Round the foot of a swinging robot hangs a fixed cloth ruffle that keeps dust out. Its top hem would sag without support, and a second hoop circles just outside it. This part holds the hem in shape.

Heights are from the underside of the robot's foot, radii from the swing axis.
- The hem's cloth has its inner face at radius 314 and runs from 154 to 166 high.
- The cloth is open toward +y. Both its ends lie at y = 268.
- Inside, the corner of a steel stop block reaches radius 310.9 at this height.
- Outside, the turning hoop has an inner radius of 324.
- The part is sewn into the hem and washed with it.
- It must spring open to go round the standing robot.
- One per robot, 120 a year.

Only 3.1 mm lies between the stop block's corner and the cloth, so the section has to be thin and still hold a circle. Woven polyester boning 2.5 mm thick fits. It leaves 0.6 mm at the corner, which is the tight spot to watch at assembly. Boning can also be sewn through and washed, where a steel strip would need a sleeve and could rust.

The strip is 12 mm high and fills the hem. Its outer radius is 314 mm, so the cloth lies directly on it.

The cloth spans 360 − 2 × acos(268/314) = 297°, and the hoop takes the same arc, with its gap toward +y. Cut flat, the strip is about 1.62 m long. As an open ring it can be spread and put round the robot's foot. Straight boning would not stay round, though: its ends are free, and it would spring out toward the turning hoop, about 10 mm away. So the strip is heat-set on a round former until it rests at an outer radius of 314 mm, and only then sewn in.

The part in FreeCAD (millimetres):

```python
"""Ruffle hoop. Its gap lies toward +y. z = 0 is its lower edge, 154 above the underside of the robot's foot."""

import math
import FreeCAD as App
import Part
from FreeCAD import Vector

FOOT_H = 45
CUFF_T = 2.5
PAD = 3
HEM, SKIRT_R, SKIRT_Z = 12, 328, 150  # height of both hems; radius and lower edge of the turning cloth's hem, outside this one
RUFFLE = [(FOOT_H + PAD, 322, 72), (85, 318, 52), (125, 315, 22), (154, 314, 0), (154 + HEM, 314, 0)]
RUFFLE_END = 268
RUFFLE_ARC = 360 - 2 * math.degrees(math.acos(RUFFLE_END / RUFFLE[-1][1]))
HOOPS = {"Skirt hoop": (SKIRT_R - 1.5, SKIRT_Z, 359), "Ruffle hoop": (RUFFLE[-1][1], RUFFLE[-2][0], int(RUFFLE_ARC))}  # outer radius, lower edge, arc
name = "Ruffle hoop"

r, _, arc = HOOPS[name]
hoop = Part.makeCylinder(r, HEM, Vector(0, 0, 0), Vector(0, 0, 1), arc)
hoop = hoop.cut(Part.makeCylinder(r - CUFF_T, HEM))
hoop.rotate(Vector(0, 0, 0), Vector(0, 0, 1), 270 - arc / 2)

result = hoop
Part.show(result)
```
